This flange closes the top of a diffusion pump's barrel and takes everything that bolts on above.

Below: the barrel, a steel tube 368 mm outside and 358 mm inside, joined vacuum-tight. Above: a flat-faced steel ring, 450 mm outside and 350 mm bore, with twelve 14 mm holes on a 420 mm circle, the first at 15 degrees from the foreline's axis. M12 bolts come down through it, and one fitter must be able to tighten them from above.

Pressure inside goes down to 3e-5 Pa. A valve of 100 kg stands on the joint, and people push it sideways with 200 N. The pump's inside parts leave through the bore, which must stay 350 mm. The joint is opened yearly, and the seal must be replaceable. 120 a year.

I turn it from S235 plate, which welds to the barrel, at 450 mm outside and 350 mm bore to match the ring. It is 14 mm thick because the bolts thread straight into it: M12 gets 14 mm of thread, a little over its own diameter.

A recess 5 mm deep and 368.6 mm across in the underside takes the barrel's end. It centres the tube for welding and sets its depth.

The upper ring is flat, so the seal groove is here, from 380 to 396 mm diameter. That leaves 6 mm of metal to the bolt holes. It is 4.5 mm deep for a 6 mm FKM cord, so the squeeze is 25%, and the cord fills 79% of the groove, with room to swell when warm. Metal meets metal beside the groove, so the valve's weight doesn't crush the seal.

Welding pulls a ring out of flat, so the seal face and groove are cut afterwards.

The part in OpenSCAD (millimetres):

```openscad
// Inlet flange.

$fn = 360;

EDGE = 1;
WELD_GAP = 0.3;
BARREL_R = 184;
FLANGE_D = 450;
INLET_D = 350;
FLANGE_T = 14;
FLANGE_SOCKET = 5;
BOLT_R = 210;
BOLT_D = 12;
BOLT_ANGLES = [15:30:345];
GROOVE_R = 190;
GROOVE_W = 8;
GROOVE_DEPTH = 4.5;
eps = 0.01;

module annulus(d, bore, h, edge = 0) {
    rotate_extrude()
        polygon([
            [bore / 2, 0],
            [d / 2 - edge, 0],
            [d / 2, edge],
            [d / 2, h - edge],
            [d / 2 - edge, h],
            [bore / 2, h]
        ]);
}

module grooved_ring(t) {
    difference() {
        annulus(FLANGE_D, INLET_D, t, EDGE / 2);
        translate([0, 0, t - GROOVE_DEPTH])
            linear_extrude(GROOVE_DEPTH + eps)
                difference() {
                    circle(GROOVE_R + GROOVE_W);
                    circle(GROOVE_R);
                }
    }
}

difference() {
    grooved_ring(FLANGE_T);
    translate([0, 0, -eps])
        cylinder(r = BARREL_R + WELD_GAP, h = FLANGE_SOCKET + eps);
    for (a = BOLT_ANGLES)
        rotate([0, 0, a])
            translate([BOLT_R, 0, -eps])
                cylinder(d = BOLT_D, h = FLANGE_T + 2 * eps, $fn = 96);
}
```
